Loaders scrape along rock walls, and this piece takes the scraping for one side of the tail and half of its rear. Measure x back from the steering hinge and y from the centreline. The tail's 20 mm wall runs at y 1,100 from x 2,690 to 3,450, then bends inward by 22.5° on a 200 mm radius to y 715 at x 4,380. The tail plate's rear face is at x 4,440. The piece is welded to the wall and to this plate. A fender rim ends at x 2,700. Below, a bumper reaches back to x 4,600 and up to height 825; air vents begin at height 980. The rock may push with 100 kN at one spot and drag up or down with half of that. People climb past it. With both sides alike, 300 are used a year.

This is a wear piece, so it is solid: S355 plate 40 mm thick, lying flat with its edge to the rock. Behind its sloped front end it stands 40 to 44 mm proud of the side wall. If the rock touches over 100 mm, 100 kN presses with 25 MPa. Dragging at 50 kN on the 40 mm overhang bends about 140 mm of rail with 54 MPa. Behind the tail plate the overhang is 140 mm, and the same drag bends about 240 mm of rail with 109 MPa, under a third of the plate's yield strength of 345 MPa.

Plasma cutting gives the whole curve in one piece, with no bending and no joint at the knee. The plate has no upper or lower side, so the same piece turned over fits the other side, and the two meet on the centreline.

At the rear the rail ends at x 4,580, 20 mm short of the bumper, which takes a square hit first. The outer rear corner has a 60 mm radius. Edges are ground where hands reach them.

At the front end the outer edge slopes from 10 mm proud at x 2,720 to the full 40 mm at x 2,800, at about 21° to the wall. A square end would stand 30 mm higher than the fender rim before it, which is 10 mm thick, and would catch on rock when the loader drives forward. The sloped end begins level with the rim, and rock slides up it.

The part in FreeCAD (millimetres):

```python
"""Rub rail, drawn for the left side, where y is negative. x counts from the steering hinge; z = 0 is the plate's middle, 925 mm above the floor."""

import math
import FreeCAD as App
import Part
from FreeCAD import Vector

TAIL_Y = 1100
TAIL_FROM = 2690
TAIL_KNEE = 3450
TAIL_X = 4380
TAIL_T = 60
TAIL_TAPER = 22.5
ROLL_R = 200
TAIL_END_Y = TAIL_Y - (TAIL_X - TAIL_KNEE) * math.tan(math.radians(TAIL_TAPER))
RUB_T = 40
BUMPER_X = 4600


def upright_edges(shape, corners):
    """The upright edges at those corners (x, y), with their middles at z = 0."""
    return [e for e in shape.Edges
            if any(e.CenterOfMass.distanceToPoint(Vector(x, y, 0)) < 0.01 for x, y in corners)]


corners = [(TAIL_FROM + 30, -TAIL_Y), (TAIL_KNEE, -TAIL_Y), (TAIL_X, -TAIL_END_Y), (TAIL_X + TAIL_T, -TAIL_END_Y), (TAIL_X + TAIL_T, 0), (BUMPER_X - 20, 0),
           (BUMPER_X - 20, 35 - TAIL_END_Y), (TAIL_KNEE + 8, -TAIL_Y - 40), (TAIL_FROM + 110, -TAIL_Y - 40),
           (TAIL_FROM + 30, -TAIL_Y - 10)]  # the front end slopes up from the fender rim's level, so that rock slides over it
outline = Part.makePolygon([Vector(x, y, -RUB_T / 2) for x, y in corners + corners[:1]])
part = Part.Face(outline).extrude(Vector(0, 0, RUB_T))
part = part.makeFillet(ROLL_R, upright_edges(part, [(TAIL_KNEE, -TAIL_Y), (TAIL_KNEE + 8, -TAIL_Y - 40)]))
part = part.makeFillet(60, upright_edges(part, [(BUMPER_X - 20, 35 - TAIL_END_Y)]))

result = part
Part.show(result)
```
